Design the part that closes a small two-stage gearbox in a wearable winch and carries one end of two shafts. Origin: the drum shaft's axis on the joint face. x runs toward the motor, y across (up, seen from the gears with x to the right), depth away from the gears.

- Gearbox outline: x -28.5 to 75.5, y ±28.5, with one corner cut off from (75.5, 16) to (50, 28.5).
- Drum shaft at x 0: a 608 bearing (22 x 7), up to 400 N. Layshaft at x 30.8: a 625 bearing (16 x 5), up to 150 N.
- The drum shaft ends at depth 8.5 with a 6 mm magnet. An encoder board on 3 mm spacers must face it, with screws at x ±14.5.
- M3 screws at (18, ±24), (-23, 23) and (59, -22); 3 mm dowels at (50, 22) and (47, -24).
- It must cool a brake resistor, 5 W on average, with M2.5 screws at (47.6, -7.2) and (67.4, 11.2). A thermal cut-out sits beside it, with screws at (30.8, ±12).
- Build 1,000 a year, as light as practical.

Two things need metal here: the gears' centre distance must hold under load, and the resistor's heat must get away. Milled 6061 does both. Both bearing seats and the dowel holes are cut in one set-up, so their spacing doesn't depend on re-clamping.

The lid is a plate only 2.5 mm thick, with more material just where it works. A boss 8.5 mm thick carries both bearings and ends level with the drum shaft, so the encoder's spacers stand directly on it. A pad 5.5 mm thick takes the resistor and gives its screws about 4 mm of thread.

The 608's seat is 7 mm deep, and a 16 mm window behind it leaves a shoulder for the outer ring while the magnet shows through. Behind the 625 a 12 mm relief keeps the inner ring free. The seats are 0.01 mm under size for a light press. At 400 N the larger one sees 400 / (22 x 7) = 2.6 MPa. The dowel holes are 3.05 mm, so the lid slides on and off.

The model, in build123d:

```python
"""Gear lid. With the frame it is the brake resistor's heat sink.

The joint face lies at z = -52.5, and depth runs toward -z."""

import math
from build123d import *

LEFT, RIGHT = -1, 1
SIDES = (LEFT, RIGHT)
DRAFT = 1
ENCODER_SCREW = 14.5
RESISTOR_HOLES = [(side * 9.15, side * 9.9) for side in SIDES]
CUT_OUT_PITCH = 24
MOTOR_TEETH, PINION_TEETH = 16, 17
FIRST_MODULE = 0.6
FIRST_TEETH = 73
OUTPUT_MODULE, OUTPUT_TEETH = 0.8, 60
LAY_AT = OUTPUT_MODULE * (PINION_TEETH + OUTPUT_TEETH) / 2  # along x from the drum's axis
MOTOR_AT = LAY_AT + FIRST_MODULE * (MOTOR_TEETH + FIRST_TEETH) / 2
FRAME_TOP = -52.5
LID_PLATE = -55
LID_STEP = -58
LID_FACE = -61
FRAME_HALF = 28.5
FRAME = [(-FRAME_HALF, -FRAME_HALF, 2), (75.5, -FRAME_HALF, 2), (75.5, 16, 14), (50, FRAME_HALF, 20), (-FRAME_HALF, FRAME_HALF, 9)]
LID_BOSS, LID_PAD = ([(-19, -17, 12), (end, -17, 6), (end, 17, 6), (-19, 17, 12)] for end in (LAY_AT + 11, 72))  # the boss holds the bearings, and the pad the brake resistor
RESISTOR_AT = (MOTOR_AT, 2)
HOOD_SCREWS = [(18, -24), (18, 24)]
LID_SCREWS = [*HOOD_SCREWS, (-23, 23), (59, -22)]
DOWELS = [(50, 22), (47, -24)]
TIGHT = 0.01  # a bearing seat under its size, K7
LID_BEARING = (8, 22, 7)
LAY_BEARING = (5, 16, 5)
MAGNET_WINDOW = 16


def sin(angle):
    return math.sin(math.radians(angle))


def tan(angle):
    return math.tan(math.radians(angle))


def rounded(corners):
    """A face from corners (x, y, radius)."""
    points, marks, edges = [Vector(c[:2]) for c in corners], [], []
    for k, (point, corner) in enumerate(zip(points, corners)):
        back, on = (points[k - 1] - point).normalized(), (points[(k + 1) % len(points)] - point).normalized()
        half, radius = back.get_angle(on) / 2, corner[2]
        marks.append([point + back * (radius / tan(half)), point + (back + on).normalized() * (radius / sin(half) - radius), point + on * (radius / tan(half))])
    for before, mark, corner in zip(marks[-1:] + marks, marks, corners):
        if (mark[0] - before[2]).length > 1e-6:
            edges.append(Edge.make_line(before[2], mark[0]))
        if corner[2]:
            edges.append(Edge.make_three_point_arc(*mark))
    face = Face(Wire(edges))
    return face if face.normal_at().Z > 0 else -face


def level(z):
    return Plane.XY.offset(z)


def peg(x, y, d, start, end, angle=DRAFT / 2):
    """A boss or cored hole of diameter d at z = start, narrowing toward end."""
    plane = Plane((x, y, start), z_dir=(0, 0, end - start))
    return Solid.make_cone(d / 2, d / 2 - abs(end - start) * tan(angle), abs(end - start), plane) if angle else Solid.make_cylinder(d / 2, abs(end - start), plane)


LEAD_IN = 0.3


def turned(profile):
    """A round piece from its section: (diameter, z)."""
    with BuildPart() as piece:
        with BuildSketch(Plane.XZ):
            Polygon(*((d / 2, z) for d, z in profile), align=None)
        revolve(axis=Axis.Z)
    return piece.part


def rod(x, y, d, start, end):
    return peg(x, y, d, start, end, 0)


def seat(x, y, d, start, end, lead_in=LEAD_IN):
    """A bore with a lead-in at its mouth."""
    way = math.copysign(lead_in, end - start)
    return Pos(x, y) * turned([(0, start), (d + 2 * lead_in, start), (d, start + way), (d, end), (0, end)])


DOWEL_SLIP = 3.05
CLEAR_M3 = 3.4
RELIEF = (12, 0.4)
ENCODER_SCREWS = [(side * ENCODER_SCREW, 0) for side in SIDES]
RESISTOR_SCREWS = [(RESISTOR_AT[0] - y, RESISTOR_AT[1] - x) for x, y in RESISTOR_HOLES]
CUT_OUT_SCREWS = [(LAY_AT, side * CUT_OUT_PITCH / 2) for side in SIDES]

with BuildPart() as lid:
    with BuildSketch(level(LID_PLATE)):
        add(rounded(FRAME))
    extrude(amount=FRAME_TOP - LID_PLATE)
    for outline, face in ((LID_PAD, LID_STEP), (LID_BOSS, LID_FACE)):
        with BuildSketch(level(face)):
            add(rounded(outline))
        extrude(amount=LID_PLATE - face)
    add([seat(0, 0, LID_BEARING[1] - TIGHT, FRAME_TOP, FRAME_TOP - LID_BEARING[2]), rod(0, 0, MAGNET_WINDOW, FRAME_TOP, LID_FACE),
         seat(LAY_AT, 0, LAY_BEARING[1] - TIGHT, FRAME_TOP, FRAME_TOP - LAY_BEARING[2]), rod(LAY_AT, 0, RELIEF[0], FRAME_TOP, FRAME_TOP - LAY_BEARING[2] - RELIEF[1])], mode=Mode.SUBTRACT)
    add([rod(x, y, CLEAR_M3, FRAME_TOP, LID_FACE) for x, y in LID_SCREWS] + [rod(x, y, DOWEL_SLIP, FRAME_TOP, LID_FACE) for x, y in DOWELS], mode=Mode.SUBTRACT)
    add([rod(x, y, 2.5, FRAME_TOP, LID_FACE) for x, y in (*ENCODER_SCREWS, *CUT_OUT_SCREWS, *RESISTOR_SCREWS)], mode=Mode.SUBTRACT)

result = lid.part
```
